- Holds a worm, its bearings and its stepper motor as one unit beside a worm wheel. One such unit pans a robot's camera head, another tilts it: 240 a year.
- Datum: the mounting face, and the point on the worm's axis beside the wheel's centre. The worm runs along y, 23 mm above the face.
- Wheel: centre 45.5 mm to the −x side, 79 mm across, 12 mm wide, level with the worm. The mesh must be adjustable at assembly.
- On the mounting face, about the wheel's axis: a bearing flange 60 mm across and 12 mm high in the tilt drive, an encoder 58 mm across and 7 mm high in the pan drive.
- Bearings: 10 × 22 × 6 mm, pressed on the worm, at y −32 to −26 and 26 to 32.
- Motor: 42 mm square, 22 mm pilot, four M3 on a 31 mm square, its face at y 63. A coupling 16 mm across lies in front of it.
- Mounting threads: M5 at x 14, y −16 and 44.
- Load: 8 N m at the wheel.

Worm, bearings and motor must share one line. Bearings and motor pilot are all 22 mm, so a single bore from the motor's end serves the three. That calls for one solid piece, milled from 6061.

At the wheel's 37.5 mm pitch radius, 8 N m pushes the worm along its axis with 213 N. One way, a 3 mm lip with an 18 mm bore takes it; the other way, a circlip in a groove, with 0.5 mm left for shims that set the play.

Three walls rise from a 6 mm base: two of 9 mm for the bearings and one of 10 mm for the motor. The spaces between them are open on top, so worm, coupling and mounting screws can be reached. Beside the wheel, the base and bearing walls stop at x −14. The walls clear the wheel by 1.3 mm; the base passes 11 mm under it, and clears the 60 mm bearing flange by 1.5 mm.

Two slots of 7.5 × 5.5 mm let the bracket slide about 1 mm toward or away from the wheel to set the backlash.

The model, in CadQuery:

```python
"""Worm bracket. The worm lies along Y, and its wheel on the -x side; its bearings slide in, and a lip and a circlip take their thrust."""

import cadquery as cq

CLEAR = {3: 3.4, 4: 4.5, 5: 5.5, 6: 6.6}
FLOAT = 0.01
SHIM = 0.5
WORM_HEIGHT = 23
WORM_BEARING = (10, 22, 6)
WORM_BEARING_AT = (-32, 26)
CIRCLIP = (23, 1, 1.1)
STEPPER = 42
STEPPER_BOLTS = 31
BRACKET_WALLS, BRACKET_BASE, BRACKET_H, BRACKET_INNER = (-35, -26, 26, 35, 53, 63), 6, 44, -14  # two walls for the bearings, one for the motor
BRACKET_SCREWS = [(14, -16), (14, 44)]


def hole(plane, d, depth, offset=0):
    """A round hole, from the plane inward."""
    return cq.Workplane(plane).workplane(offset=offset).circle(d / 2).extrude(-depth)


WORM_SHIM_AT = WORM_BEARING_AT[1] + WORM_BEARING[2]
BRACKET_OUTLINE = [(BRACKET_INNER, BRACKET_WALLS[0]), (STEPPER / 2, BRACKET_WALLS[0]), (STEPPER / 2, BRACKET_WALLS[5]), (-STEPPER / 2, BRACKET_WALLS[5]),
                   (-STEPPER / 2, BRACKET_WALLS[4]), (BRACKET_INNER, BRACKET_WALLS[4] - 7)]
BRACKET_ROOMS = BRACKET_WALLS[1:3], BRACKET_WALLS[3:5]  # for the worm, and for the coupling
MOTOR_WALL = cq.Plane((0, BRACKET_WALLS[5], WORM_HEIGHT), (-1, 0, 0), (0, 1, 0))
BRACKET_SLOT, BRACKET_LIP, CIRCLIP_AT = 7.5, 18, WORM_SHIM_AT + SHIM

face = BRACKET_WALLS[5]
bracket = (
    cq.Workplane("XY")
    .polyline(BRACKET_OUTLINE)
    .close()
    .extrude(BRACKET_H)
    .edges(cq.selectors.NearestToPointSelector((*BRACKET_OUTLINE[-1], BRACKET_H / 2)))
    .fillet(9)
)
for near, far in BRACKET_ROOMS:
    bracket = bracket.cut(
        cq.Workplane("XY", origin=(0, near, BRACKET_BASE))
        .box(2 * STEPPER, far - near, BRACKET_H - BRACKET_BASE, centered=(True, False, False))
    )

bracket = (
    bracket
    .cut(hole(MOTOR_WALL, WORM_BEARING[1] + FLOAT, face - WORM_BEARING_AT[0]))
    .cut(hole(MOTOR_WALL, BRACKET_LIP, face - BRACKET_WALLS[0]))
    .cut(hole(MOTOR_WALL, CIRCLIP[0], CIRCLIP[2], CIRCLIP_AT + CIRCLIP[1] - face))
)
bolts = (
    cq.Workplane(MOTOR_WALL)
    .rarray(STEPPER_BOLTS, STEPPER_BOLTS, 2, 2)
    .circle(3 / 2)
    .extrude(-(face - BRACKET_WALLS[4]))
)
# slots that set the backlash
slots = (
    cq.Workplane("XY")
    .pushPoints(BRACKET_SCREWS)
    .slot2D(BRACKET_SLOT, CLEAR[5])
    .extrude(BRACKET_BASE)
)

result = bracket.cut(bolts).cut(slots)
```
